- Datum: rim of a battery tray z = 0, pack front y = 0, centreline x = 0.
- The part covers the cell in that tray and also closes most of the front of a cap fitted over the pack's rear end.
- Tray rim: 22.6 x 60.5 mm, front corners bevelled 2 mm, wall 0.9. The joint is permanent.
- A socket 8 wide fills the front of the tray to the rim, back to y 5.1.
- Tunnel roof above the pack: z 1.3, as far as the cap's mouth at y 55.5.
- Cap, inside at its mouth: 26.2 wide, arched to z 11.
- Charging board in the cap: front edge y 56.7, underside z 2.2. It slides in from the front and must not slide back out.
- Cap's shelf under that board: it reaches over the pack's end from y 56.7 back, underside z 1.1 falling to 1.06 at y 60.5. The cap is glued to the lid and the tray.
- Three 0.5 mm leads rise from the tray to that board at x 5.7 to 9.3, y 58. Before that they run along the cell's edge: the outer one reaches x 10.2 and z -0.6, the other two x 9.6 and z -0.15.
- Quantity: 200,000 a year.

The roof leaves 1.3 mm over the tray and the cap's shelf only 1.06 mm, so the lid is a 0.95 mm plate. It is ABS, injection moulded, and welded to the rim by ultrasound, which holds the cell in without screws. Flat on flat, lid and rim would have nothing to start the melt and the weld couldn't be relied on, so the lid stands on a pointed ridge that melts first. Spread over the 0.9 mm wall, the melt can leave the lid 0.04 mm higher. That still leaves 0.31 mm under the roof and 0.07 mm under the shelf, where a 1 mm plate would have 0.02 mm.

- **Weld ridge.** 0.25 mm high and 0.3 mm wide at its root, it runs along the middle of the tray's wall. It is left out at the socket, the lead slot and the corners; the joint must hold, but needn't be tight. The model shows it as moulded, before it melts.
- **Lip.** A rib 0.4 mm deep and 0.5 mm wide sits inside the tray's wall with 0.05 mm of play and centres the lid for welding. It reaches 0.15 mm into the tray while the lid still stands on its ridge; a lip 0.25 mm deep wouldn't reach in at all. At 1 mm wide it would press 0.1 mm into a lead beside the cell. It is left out over the socket, which fills the tray to its rim.
- **End wall.** 0.9 mm thick, it rises behind the cap's mouth and follows the arch overhead with 0.2 mm of play, or 0.16 mm if the melt lifts the lid; at the sides it stops about 2 mm short. Its rear face stands just in front of the charging board, so the board is trapped once the cap is on.
- **Lead slot.** The rear corner is cut away from x 4.8 outward, so the three leads pass without being threaded.
- **Edges.** A 0.3 mm chamfer round the top helps the pack into its tunnel.

The model, in CadQuery:

```python
"""Battery lid. Here the tray's rim lies at z = -2.3 and the pack's front at y = -24."""

import math
import cadquery as cq

WALL = 1.0
DRAFT = 1.5
PLAY = 0.1
LEAD_IN = 0.3
CORNER_R = 0.5
CROWN_N = 2.6
BELLY_N = 3.6
CAP_ROOM = [(31, 13.1, 8.7, 18.8), (36, 12.9, 8.3, 18.2), (39, 12.5, 7.8, 17.4), (41, 11.4, 6.7, 16), (42.5, 9.8, 5.3, 14.3), (43.3, 8, 3.8, 12.5)]
PACK_W = 22.6
PACK_FRONT = -24
PACK_REAR = 36.5
PACK_TOP = -1.3
PACK_WALL = 0.9
TRAY_TOP = PACK_TOP - WALL
PACK_NOSE = 2
PACK_R = CORNER_R + PACK_WALL
PLUG_W = 8
JACK_L = 5.1
CHARGER_FRONT = 32.7
LEAD_SLOT = (4.8, 10.4)
LID_T = 0.95  # the weld's melt can lift the lid by 0.04
LIP_H = 0.4  # centres the lid while it still stands on the weld ridge
LIP_W = 0.5  # clears the leads beside the cell
RIDGE_H = 0.25
RIDGE_DRAFT = 29  # makes the ridge 0.3 wide at its root
ALONG = cq.Plane(origin=(0, 0, 0), xDir=(0, 1, 0), normal=(0, 0, 1))  # lofts that run along the pack


def slope(degrees):
    return math.tan(math.radians(degrees))


def even(rows, count):
    """Rows at even steps, on curves that pass through the given ones and never overshoot them."""
    steps = [math.hypot(b[0] - a[0], max(abs(v - u) for u, v in zip(a[1:], b[1:]))) for a, b in zip(rows, rows[1:])]
    rates = [[(v - u) / h for u, v in zip(a, b)] for a, b, h in zip(rows, rows[1:], steps)]
    slopes = [rates[0], *([2 * p * q / (p + q) if p * q > 0 else 0 for p, q in zip(a, b)] for a, b in zip(rates, rates[1:])), rates[-1]]
    out = []
    for i in range(count):
        s, k = i * sum(steps) / (count - 1), 0
        while k < len(steps) - 1 and s > steps[k]:
            s, k = s - steps[k], k + 1
        t, h = s / steps[k], steps[k]
        out.append([(1 + 2 * t) * (1 - t) ** 2 * a + t * (1 - t) ** 2 * h * p + t * t * (3 - 2 * t) * b + t * t * (t - 1) * h * q
                    for a, b, p, q in zip(rows[k], rows[k + 1], slopes[k], slopes[k + 1])])
    return out


def inset(rows, wall):
    """The rows of a surface that lies one wall further in."""
    near = [(rows[max(k - 1, 0)], rows[min(k + 1, len(rows) - 1)]) for k in range(len(rows))]
    return [[v - wall * math.hypot(1, (b[i] - a[i]) / (b[0] - a[0])) * (i > 0) for i, v in enumerate(row)] for row, (a, b) in zip(rows, near)]


def arch(x, half, high, n):
    """Half a superellipse across x, whose flanks lean in by the draft. n: 2 is an ellipse, 4 is full."""
    lean, turns = slope(DRAFT) * abs(high), [k * math.pi / 400 for k in range(401)]
    rise = [abs(math.sin(t)) ** (2 / n) if 0 < k < 400 else 0 for k, t in enumerate(turns)]
    fine = [cq.Vector(x, (half - lean * r) * math.copysign(abs(math.cos(t)) ** (2 / n), math.cos(t)), high * r) for t, r in zip(turns, rise)]
    run = [0]
    for a, b in zip(fine, fine[1:]):
        run.append(run[-1] + (b - a).Length)
    spots = [(sum(r <= s for r in run) - 1, s) for s in [run[-1] * k / 12 for k in range(1, 12)]]
    points = [fine[0], *(fine[i] + (fine[i + 1] - fine[i]) * ((s - run[i]) / (run[i + 1] - run[i])) for i, s in spots), fine[-1]]
    ways = [cq.Vector(0, -lean, way * high).normalized() * (run[-1] / 12) for way in (1, -1)]
    return cq.Edge.makeSpline(points, tangents=ways, parameters=list(range(13)), scale=False)


def oval(upper, lower):
    """One smooth line round two arches, from crown to crown."""
    points = (upper.positions([k / 12 for k in range(6, 12)])
              + lower.positions([k / 12 for k in range(12, 0, -1)])
              + upper.positions([k / 12 for k in range(7)]))
    way = upper.tangentAt(0.5) * (upper.Length() / 12)
    return cq.Edge.makeSpline(points, tangents=[way, way], parameters=list(range(25)), scale=False)


def cap_room(wall=0.0):
    """The room in the battery cap."""
    rows = even(inset(CAP_ROOM, wall), 14)
    sections = [oval(arch(y, half, crown, CROWN_N), arch(y, half, -belly, BELLY_N)) for y, half, crown, belly in rows]
    return cq.Solid.makeLoft([cq.Wire.assembleEdges([section]).moved(ALONG.location) for section in sections])


def block(x0, x1, y0, y1, free, root, draft):
    """A rib or pad with these sizes at its free end, and thicker toward its root."""
    width, length, e = abs(x1 - x0), abs(y1 - y0), abs(root - free) * slope(draft)
    return (
        cq.Workplane("XY", origin=((x0 + x1) / 2, (y0 + y1) / 2, free))
        .rect(width, length)
        .workplane(offset=root - free)
        .rect(width + 2 * e, length + 2 * e)
        .loft(ruled=True)
    )


def pack_plan(inset=0.0):
    """The pack's outline, with its bevelled nose."""
    x, front, bevel = PACK_W / 2 - inset, PACK_FRONT + inset, PACK_NOSE - inset * (1 - slope(22.5))
    right = [(x - bevel, front), (x, front + bevel), (x, PACK_REAR - inset)]
    return right + [(-a, b) for a, b in right[::-1]]


# closes the cap's mouth, and backs the charge board
end_wall = block(
    -PACK_W / 2 + 0.5, PACK_W / 2 - 0.5, CHARGER_FRONT - PLAY - PACK_WALL, CHARGER_FRONT - PLAY, CAP_ROOM[0][2], TRAY_TOP + LID_T, 0.55
).intersect(cq.Workplane(obj=cap_room(2 * PLAY)))

lid = (
    cq.Workplane("XY", origin=(0, 0, TRAY_TOP))
    .polyline(pack_plan()).close()
    .extrude(LID_T)
    .edges("|Z").fillet(PACK_R)
    .faces(">Z").edges().chamfer(LEAD_IN)
)

# locates it in the tray
lip = (
    cq.Workplane("XY", origin=(0, 0, TRAY_TOP))
    .polyline(pack_plan(PACK_WALL + PLAY / 2)).close()
    .extrude(-LIP_H)
    .edges("|Z").fillet(CORNER_R)
    .polyline(pack_plan(PACK_WALL + PLAY / 2 + LIP_W)).close()
    .cutBlind(-LIP_H)
    .moveTo(0, PACK_FRONT)
    .rect(PLUG_W + 0.4, JACK_L)
    .cutBlind(-LIP_H)
)
lid = lid.union(lip)

# Weld ridge, along the middle of the tray's wall between the corners; it melts into the rim
middle, tip, bend, ridge = PACK_WALL / 2, 0.01, PACK_NOSE + PACK_R, (TRAY_TOP - RIDGE_H, TRAY_TOP, RIDGE_DRAFT)
for side in (1, -1):
    lid = lid.union(block(side * (PACK_W / 2 - middle - tip), side * (PACK_W / 2 - middle + tip), PACK_FRONT + bend, PACK_REAR - PACK_R, *ridge))
    lid = lid.union(block(side * (PLUG_W / 2 + 0.4), side * (PACK_W / 2 - bend), PACK_FRONT + middle - tip, PACK_FRONT + middle + tip, *ridge))  # beside the socket
lid = lid.union(block(PACK_R - PACK_W / 2, PACK_W / 2 - PACK_R, PACK_REAR - middle - tip, PACK_REAR - middle + tip, *ridge))

lid = lid.union(end_wall)
lid = lid.cut(block(LEAD_SLOT[0], PACK_W, CHARGER_FRONT + 0.1, PACK_REAR + 1, TRAY_TOP - 1, PACK_TOP, 0))

result = lid
```
